Both doors of a vending machine turn on hidden pins, one below and one above each door. All four should be the same part.

- Seats: an 8 mm hole in the 2.5 mm base sheet, or in a 4 mm top bracket. The pin is fixed there for good.
- Each door has flanged bronze bushes: bore 10, 5 long, with a flange 18 across and 1 thick that faces the seat.
- Below, the door's underside is 3 above the base sheet, and the door rests on this pin. Above, bracket and door are 4 apart, and there must be 1 of play.
- Heavier door: allow 46 kg, its centre 435 from the pivots, its bushes 1,833 apart. That is 451 N down on the lower pin and 107 N sideways on each.
- The door is lowered onto the pin by hand.
- Floors are mopped.
- 1,200 a year.

The gaps settle the lengths. Of the 3 mm under the door the bush's flange takes 1 mm, so the pin gets a head 2 mm thick. Above, the same head leaves the 1 mm of play. At 18 mm across, the head matches the bush's flange and carries 451 N at under 3 MPa.

The journal is 9.9 mm for the 10 mm bore and 7 mm long, so it passes right through flange and bush. A 1 mm chamfer helps the door find it. A 7.9 mm spigot, 2.5 mm long, sits flush in the base sheet and is welded there. In the thicker bracket it ends short of the far side.

The spigot is the weakest section. In the top bracket 107 N at 6.5 mm bends it with 14 MPa. I turn the pin from 304 stainless bar, which welds well and does not rust where water collects.

The model, in CadQuery:

```python
"""Pivot pin."""

import cadquery as cq

BASE_T = 2.5
PIN_D = 9.9
PIN_HEAD_D = 18
PIN_HEAD_T = 2
PIVOT_L = 7
PIVOT_SEAT = 8

seat = cq.Workplane("XY").circle((PIVOT_SEAT - 0.1) / 2).extrude(-BASE_T)
head = cq.Workplane("XY").circle(PIN_HEAD_D / 2).extrude(PIN_HEAD_T)
pin = cq.Workplane("XY").workplane(offset=PIN_HEAD_T).circle(PIN_D / 2).extrude(PIVOT_L)

result = (
    seat.union(head)
    .union(pin)
    .faces(">Z")
    .edges()
    .chamfer(1)
    .faces("<Z")
    .edges()
    .chamfer(0.5)
)
```
